Between a strain wave gear and the robot link that it turns sits this part, which passes a peak of 217 N m, lets a cable tube through and helps to keep grease in; 200 are needed a year, two per robot. Taking the gear's output face as z = 0, the gear's ring is 85 mm across and 10 mm thick, with twelve M4 screws on a 77 mm circle and a 65 x 1 mm O-ring in its face. The link's face lies at z = 11, inside a 96 mm recess, with a 40 mm bore, a 4 mm dowel hole at 27 mm radius on the cable's line and ten 5.5 mm holes on a 77 mm circle, midway between the gear's screws but none on the cable's line; the tube on the axis is 17 mm in diameter with a 21 mm head.

Two screw circles of the same diameter have to share 11 mm of thickness. I turn the flange from 7075-T6, for strong threads, and drill both sets from the link's side.

The M4 heads sink 7 mm into 8 mm counterbores, with 4 mm left beneath them, so the link seats flat. Ten M5 threads run right through between them. Neighbouring centres are 10 mm apart, which leaves 3.5 mm of metal. By friction the ten carry 10 x 6 kN x 0.15 x 38.5 mm = 346 N m at an assumed preload, against 217, so the dowel locates and needn't carry torque.

A skirt 3 mm long fits over the gear's ring, and a 40 mm spigot, 3 mm high, centres the link. The tube is bonded in a 17 mm bore, 7 mm long, with its head in a 34 mm pocket. The plain face at z = 0 closes on the gear's O-ring. The dowel hole runs right through inside that O-ring, so the dowel, pressed into its 3.98 mm bore, also has to keep the grease in.

The model, in CadQuery:

```python
"""Large output flange. z runs toward the link from the back of the gear, so the gear's output face, z = 0 in the brief, lies at z = 34 here."""

import math
import cadquery as cq

SLIP = 0.02
BOND = 0.04
BREAK = 0.4  # lead-in chamfer
DOWEL_D = 4
DOWEL_SEAT = DOWEL_D - 0.02  # the hole that holds it
CLEARANCE = {2: 2.4, 2.5: 2.9, 3: 3.4, 4: 4.5, 5: 5.5}
SPOT_D = {3: 6.5, 4: 8, 5: 10}
SKIRT_H = 3
SPIGOT_H = 3
UNDER_HEAD = 4


class Large:
    """J1, J2 and J3: size 25 gear, motor 70 x 18."""
    gear_h = 34
    spline_d, spline_pcd, count, thread = 85, 77, 12, 4
    mount_thread = 5
    output_d, output_t, spigot_d, dowel_r = 90, 11, 40, 27
    tube_d, tube_seat = 17, 7
    harness_d = 6
    z_face = gear_h + output_t
    z_head = gear_h + tube_seat


def polar(r, angle):
    return r * math.cos(math.radians(angle)), r * math.sin(math.radians(angle))


def circle(pcd, count, start=None):
    """Places on a bolt circle, half a pitch off the x axis unless told otherwise."""
    return [polar(pcd / 2, (180 / count if start is None else start) + 360 * k / count) for k in range(count)]


def link_spots(j):
    # one between every two spline screws, except in line with the harness
    return [(x, y) for x, y in circle(j.spline_pcd, j.count, 0) if abs(y) > j.harness_d]


def output_profile(j):
    """Corners as (radius, z)."""
    top, skirt, pocket = j.z_face + SPIGOT_H, j.gear_h - SKIRT_H, j.spigot_d - 6
    spigot, rim = j.spigot_d - SLIP, j.output_d - SLIP
    recess, bore = j.spline_d + SLIP, j.tube_d + BOND
    corners = [(pocket, top), (spigot, top), (spigot, j.z_face), (rim, j.z_face), (rim, skirt),
               (recess, skirt), (recess, j.gear_h), (bore, j.gear_h), (bore, j.z_head), (pocket, j.z_head)]
    return [(d / 2, z) for d, z in corners]


def make_output_flange(j):
    smallest, largest = cq.selectors.RadiusNthSelector(0), cq.selectors.RadiusNthSelector(-1)
    flange = cq.Workplane("XZ").polyline(output_profile(j)).close().revolve(360, (0, 0), (0, 1))

    flange = flange.edges(largest).edges(">Z").chamfer(0.8)  # rim
    flange = flange.faces("<Z").edges().chamfer(BREAK)  # skirt
    flange = flange.edges(smallest).chamfer(BREAK)  # tube seat
    flange = flange.faces(">Z").edges(smallest).chamfer(1)  # pocket
    flange = flange.faces(">Z").edges(largest).chamfer(0.6)  # spigot

    return (
        flange.copyWorkplane(cq.Workplane("XY", origin=(0, 0, j.z_face)))
        # spline screws
        .pushPoints(circle(j.spline_pcd, j.count))
        .cboreHole(CLEARANCE[j.thread], SPOT_D[j.thread], j.output_t - UNDER_HEAD)
        # link screws
        .pushPoints(link_spots(j))
        .hole(j.mount_thread)
        # dowel
        .pushPoints([(j.dowel_r, 0)])
        .hole(DOWEL_SEAT)
    )


result = make_output_flange(Large)
```
